People near a firefighting robot must see its beacon, and its operator must see the hose behind; this part holds the beacon and the rear camera. It stands on a flat 3 mm plastic cover. From the cover's rear edge, the flat runs 150 mm forward and is free for 140 mm each side of the middle. The cover has 4.5 mm holes 35 and 83 mm ahead of the edge, 48 mm to each side, and a 30 mm lead hole 67 mm ahead. The beacon has a sounder, is 82 mm across with an M22 barrel 14 mm long, and stands at least 120 mm up. The camera has a 50 mm rim and an M36 barrel 40 mm long, looks back from at least 80 mm up, and mustn't have the cover's edge in view. Both weigh 0.4 kg together. Expect rain, heat and knocks; 100 a year.

To look past the cover's edge, the camera sits in a rear wall that overhangs the edge by 34 mm. Its centre is 84 mm up. The roof is at 133 mm, which leaves room for the camera's nut below the beacon's barrel.

The hollow shape has rounded corners, a sloping front and an underside cut away at the rear. In sheet it would take many welds. A sand casting needs only a pattern and a core box, which 100 a year can repay; a die would not pay. One core forms the room inside and the cut-away.

The walls are 4 mm thick with 1 degree of draft. Four feet, 8 mm thick and joined to the side walls, take M4 screws from below the cover. The open bottom lets hands and nuts in.

The foot is milled flat, and the openings for beacon and camera are machined. A 10 mm hole in each side lets the sounder's sound out. A356 casts well and stands heat better than plastic.

The part in build123d (millimetres):

```python
"""Tower. x runs forward from 47 mm ahead of the cover's rear edge, y is 0 in the middle, and z runs up, with the cover's top at 528."""

import math
from build123d import *

TOWER_Z, TOWER_HALF, TOWER_REAR, TOWER_FRONT, TOWER_STEP, TOWER_WALL = (528, 661), 58, -81, (90, 34), (-29, 559), 4
CAST_DRAFT = 1  # degrees, on the side and rear walls
TOWER_SCREWS = [(-12, -48), (-12, 48), (36, -48), (36, 48)]
TOWER_FOOT = (10, 8)
BEACON_X, REAR_CAMERA_Z, SOUND_PORT = -31, 612, (-43, 609)
NOSE_DEVICES = {"Lamp": (0, 54, 60), "Camera": (-86, 42, 36), "Gas sensor": (62, 32, 22)}  # only the camera's last figure is used here: the diameter of its barrel
LOW = (Align.CENTER, Align.CENTER, Align.MIN)


def outline(points, plane=Plane.XY):
    """A sketch through corners (u, v). A third number rounds that corner, or chamfers it if it is negative."""
    corners = []
    for before, point, after in zip(points[-1:] + points, points, points[1:] + points[:1]):
        here, size = Vector(*point[:2]), point[2] if len(point) > 2 else 0
        back, on = ((Vector(*p[:2]) - here).normalized() for p in (before, after))
        half = math.radians(back.get_angle(on)) / 2
        cut = size / math.tan(half) if size > 0 else -size
        crown = here + (back + on).normalized() * size * (1 / math.sin(half) - 1) if size > 0 else None
        corners.append((here + back * cut, crown, here + on * cut))
    with BuildSketch(plane) as sketch:
        with BuildLine():
            for (start, crown, end), (following, _, _) in zip(corners, corners[1:] + corners[:1]):
                if crown is not None:
                    ThreePointArc(start, crown, end)
                elif (end - start).length > 1e-6:
                    Line(start, end)
                if (following - end).length > 1e-6:
                    Line(end, following)
        make_face()
    return sketch.sketch


def tower_shape(wall, low, high):
    """The tower between two heights without the notch under its rear: its outside, or with its wall the room in it."""
    front = lambda z: TOWER_FRONT[0] + (TOWER_FRONT[1] - TOWER_FRONT[0]) * (z - TOWER_Z[0]) / (TOWER_Z[1] - TOWER_Z[0]) - 1.1 * wall
    inset = lambda z: wall + (z - sum(TOWER_Z) / 2) * math.tan(math.radians(CAST_DRAFT))
    half = lambda z: [(TOWER_REAR + inset(z), TOWER_HALF - inset(z), 7 - wall), (front(z), TOWER_HALF - inset(z), 42 - wall)]
    with BuildPart() as shape:
        loft([outline([(x, -y, r) for x, y, r in half(z)] + half(z)[::-1], Plane.XY.offset(z)) for z in (low, high)], ruled=True)
        fillet(shape.faces().sort_by(Axis.Z)[-1].edges(), 2.9 if wall else 4)
    return shape.part


def tower_body(wall, low):
    rear, (step_x, step_z) = TOWER_REAR - 10, (size + wall for size in TOWER_STEP)
    with BuildPart() as body:
        add(tower_shape(wall, low, TOWER_Z[1] - wall))
        extrude(outline([(rear, low - 10), (step_x, low - 10), (step_x, step_z, 27 + wall), (rear, step_z)], Plane.XZ), 100, both=True, mode=Mode.SUBTRACT)
    return body.part


def tower_casting(stock=0):
    """stock: what is milled off its foot."""
    low = TOWER_Z[0] - stock
    with BuildPart() as tower:
        add(tower_body(0, low))
        add(tower_body(TOWER_WALL, low - 1), mode=Mode.SUBTRACT)
        for x, y in TOWER_SCREWS:
            with BuildSketch(Plane.XY.offset(low)):
                with Locations((x, math.copysign((abs(y) + TOWER_HALF - 6) / 2, y))):
                    RectangleRounded(TOWER_FOOT[0], TOWER_HALF + 4 - abs(y), 1.5)
            extrude(amount=TOWER_FOOT[1] + stock)
    return tower.part


def tower_camera_face():
    lean = math.radians(CAST_DRAFT)
    return Plane((TOWER_REAR + (REAR_CAMERA_Z - sum(TOWER_Z) / 2) * math.tan(lean), 0, REAR_CAMERA_Z), x_dir=(0, 1, 0), z_dir=(-math.cos(lean), 0, math.sin(lean)))


with BuildPart() as tower:
    add(tower_casting())
    for x, y in TOWER_SCREWS:
        with Locations((x, y, TOWER_Z[0])):
            Cylinder(2, TOWER_FOOT[1], align=LOW, mode=Mode.SUBTRACT)
    with Locations((BEACON_X, 0, TOWER_Z[1])):
        Hole(11.25, 8)
    with Locations(tower_camera_face()):
        Hole(NOSE_DEVICES["Camera"][2] / 2 + 0.3, 8)
    with Locations(Plane((SOUND_PORT[0], 0, SOUND_PORT[1]), z_dir=(0, 1, 0))):
        Hole(5)

result = tower.part
```
